This housing guides the steering rack of a light electric vehicle and holds its pinion in mesh. The datum is the point on the rack's axis opposite the pinion. The rack is a 22 mm bar that slides 75 mm right and 70 mm left. The pinion stands square to it, 14.46 mm behind, with a 10 mm journal from 28 to 10 mm below the datum and a 15 × 32 × 9 mm ball bearing that starts 27 mm above. A sprung plunger under an M24 × 1.5 plug presses on the rack from the front. Two brackets hold the housing by M10 bolts, 38 mm right and 60 mm left, at 46 mm height. A bellows with a 34 mm mouth seals the right end. The rack force reaches 4.3 kN. Grease must stay in and water out; 200 a year.

Three bores meet at one point, with two lugs beside them. At 200 a year a sand casting in A356 gives that shape with a cheap pattern and far less cutting than a block. It is cast solid: a core for a 24 mm bore would be long and thin, and every bore has to be machined anyway.

The barrel is 42 mm, so 9 mm of wall stands round the rack's bore. At the right end it takes a bronze bush of 26 × 20 mm and narrows to a 34 mm neck for the bellows. The left end has a 30 mm seat for a cap.

The pinion's bearing seat is 8 mm deep for a 9 mm bearing, so a threaded gland can clamp the outer ring. The gland's mouth and both lug faces lie at 46 mm, which lets one facing height serve all three. The lugs have 1.5° of draft, two ribs each down the front and 20 mm of M10 thread.

The model, in CadQuery:

```python
"""Rack housing."""

import math
import cadquery as cq

SIDES = (-1, 1)
RACK_PITCH_Y = 6.5
PINION_M = 1.75
PINION_Z = 8
PINION_SHIFT = 0.55
PINION_Y = RACK_PITCH_Y + PINION_M * (PINION_Z / 2 + PINION_SHIFT)
HOUSING_D, HOUSING_FROM, HOUSING_TO, NECK_D, NECK_L, RACK_BORE = 42, -66, 120, 34, 12, 24
LUG_XS = (-38, 60)
LUG_W = 32
LUG_T = 26
LUG_TOP = 46
PLUG_FACE = 34
PINION_BEARING_Z = 27
DRAFT = 1.5
PITCH = {10: 1.5}
GRIP = 0.02
LEAD_IN = 0.5


def turned(points, plane="XZ", origin=(0, 0, 0)):
    """The solid turned about the plane's y axis, from (diameter, height) corners."""
    return (
        cq.Workplane(plane, origin=origin)
        .polyline([(d / 2, h) for d, h in points])
        .close()
        .revolve(360, (0, 0, 0), (0, 1, 0))
    )


def stepped(start, steps):
    """The corners of a stepped bore: (diameter, height at which it ends) from start on."""
    corners = [(0, start)]
    for d, end in steps:
        corners += [(d, start), (d, end)]
        start = end
    return corners + [(0, start)]


def drilled(d, depth, thread):
    """The corners of a blind tapped hole below z = 0 with the drill's point; thread is the depth that is tapped."""
    core = d - PITCH[d]
    point = core / 2 / math.tan(math.radians(59))
    return [(0, 0), (d, 0), (d, -thread), (core, -thread), (core, -depth), (0, -depth - point)]


def rounded(width, length, radius=4):
    return cq.Sketch().rect(width, length).vertices().fillet(radius).reset()


GLAND_THREAD = 8.5
PLUG_THREAD = 12.5
PINION_FOOT, PINION_BUSH, GLAND_D, PLUG_D, RACK_BUSH, CAP_SEAT = -42, (14, -29, -13), 35, 24, (26, 20), (30, 12)


def rack_housing_casting():
    """The housing before it is bored, parted on z = 0."""
    neck = HOUSING_FROM + NECK_L
    casting = turned(
        [(0, HOUSING_FROM), (NECK_D, HOUSING_FROM), (NECK_D, neck), (HOUSING_D, neck + 3), (HOUSING_D, HOUSING_TO), (0, HOUSING_TO)],
        "YX",
    )
    tower = turned(
        [(0, PINION_FOOT), (21, PINION_FOOT), (25, PINION_FOOT + 2), (27, -24), (43, -15), (47, 0), (44, LUG_TOP), (0, LUG_TOP)],
        origin=(0, PINION_Y, 0),
    )
    casting = casting.union(tower).union(cq.Workplane("XZ").circle(39 / 2).extrude(PLUG_FACE))
    for x, web in zip(LUG_XS, (20, 0)):  # the first lug runs into the pinion's tower
        lug = (
            cq.Workplane("XY", origin=(x + web / 2, 0, 0))
            .placeSketch(rounded(LUG_W - 2 + web, LUG_T, 5))
            .extrude(LUG_TOP, taper=DRAFT)
        )
        casting = casting.union(lug)
    foot = rounded(7, 26, 2).moved(cq.Location((0, -13, 0)))
    head = rounded(4.6, 15, 2).moved(cq.Location((0, -7, LUG_TOP - 4)))
    rib = cq.Workplane("XY").placeSketch(foot, head).loft(ruled=True)
    for x in LUG_XS:
        for s in SIDES:
            casting = casting.union(rib.translate((x + s * (LUG_W / 2 - 5), 0, 0)))
    return casting


# the rack's bore, with a lead-in at both mouths
rack_bore = turned(
    [
        (0, HOUSING_FROM),
        (RACK_BUSH[0] + 2 * LEAD_IN, HOUSING_FROM),
        (RACK_BUSH[0], HOUSING_FROM + LEAD_IN),
        (RACK_BUSH[0], HOUSING_FROM + RACK_BUSH[1]),
        (RACK_BORE, HOUSING_FROM + RACK_BUSH[1]),
        (RACK_BORE, HOUSING_TO - CAP_SEAT[1]),
        (CAP_SEAT[0], HOUSING_TO - CAP_SEAT[1]),
        (CAP_SEAT[0], HOUSING_TO - LEAD_IN),
        (CAP_SEAT[0] + 2 * LEAD_IN, HOUSING_TO),
        (0, HOUSING_TO),
    ],
    "YX",
)

bores = [
    (PINION_BUSH[0] - 0.15, PINION_BUSH[1]),
    (PINION_BUSH[0], PINION_BUSH[2]),
    (22, PINION_BEARING_Z),
    (32 - GRIP, PINION_BEARING_Z + 8),
    (GLAND_D - 1.5, LUG_TOP - GLAND_THREAD),
    (GLAND_D, LUG_TOP),
]
pinion_bore = turned(stepped(PINION_BUSH[1] - 0.5, bores), origin=(0, PINION_Y, 0))

plug_bore = cq.Workplane("XZ").circle((PLUG_D - 1.5) / 2).extrude(PLUG_FACE)
plug_thread = cq.Workplane("XZ", origin=(0, PLUG_THREAD - PLUG_FACE, 0)).circle(PLUG_D / 2).extrude(PLUG_THREAD)

housing = rack_housing_casting().cut(rack_bore).cut(pinion_bore).cut(plug_bore.union(plug_thread))
for x in LUG_XS:
    housing = housing.cut(turned(drilled(10, 26, thread=20), origin=(x, 0, LUG_TOP)))

result = housing
```
